Wanted: a part that holds down a pair of ball bearings at the top of a small ball screw. The screw pushes 96 pipette pistons, and its reaction lifts the bearings. Datum: screw axis, top face of the head plate.

- The bearings' outside is 17 mm. They stand 0.3 mm above the plate. Only the outer rings, 13.7 to 17 mm across, may be touched.
- A hexagon lock nut, 10 mm across flats and 3 high, turns on the axis directly above the bearings.
- The plate has M3 threads at x ±6.5, y ±12.
- A motor plate beside it can slide as close as x 12.4.
- A pulley hub, 16 mm across, begins 7 mm above the datum.
- Upward thrust: at most 470 N when tips are ejected. The drive is rated at 960 N, and its current can be limited.
- Dry and indoors; 200 a year.

The cap is a flat plate, 23 × 34 × 3 mm, so a laser cuts it complete from 304 stainless, and tumbling breaks its edges. With 3 mm and M3 cap heads on top, the stack ends 0.7 mm below the pulley hub. Half its width is 11.5 mm, which clears the motor plate by 0.9 mm.

The 13 mm hole passes the lock nut's 11.5 mm corners and keeps off the inner rings.

Bending at the hole is the limit. The section there is 10 × 3 mm, W = 15 mm³. At 470 N, each half carries 235 N on an arm of about 7.1 mm: 110 MPa. At 960 N it would be about 230 MPa, past the steel's yield of about 215 MPa. I accept that and let the driver's current limit the thrust; a thicker plate would be the cure if more force were needed. Tightening bends the same section, so the screws are set lightly with thread locker.

The part in CadQuery (millimetres):

```python
"""Piston cap. z = 0 is its underside, 0.3 mm above the head plate's top face."""

import cadquery as cq


def grid(xs, ys):
    return [(x, y) for x in xs for y in ys]


def pair(offset):
    return [-offset, offset]


THREAD_CLEAR = {3: 3.4, 4: 4.5, 5: 5.5, 6: 6.6}
CAP_T = 3
PISTON_BEARING = (6, 17, 6)
BEARING_LIP = 2
PISTON_CAP, PISTON_CAP_SCREWS = (23, 34), grid(pair(6.5), pair(12))
size = PISTON_CAP
screws = PISTON_CAP_SCREWS
bearing = PISTON_BEARING

cap = (
    cq.Workplane("XY")
    .rect(*size)
    .extrude(CAP_T)
    .edges("|Z")
    .fillet(4)
    .cut(cq.Workplane("XY").circle(bearing[1] / 2 - BEARING_LIP).extrude(CAP_T))
    .cut(cq.Workplane("XY").pushPoints(screws).circle(THREAD_CLEAR[3] / 2).extrude(CAP_T))
)

result = cap
```
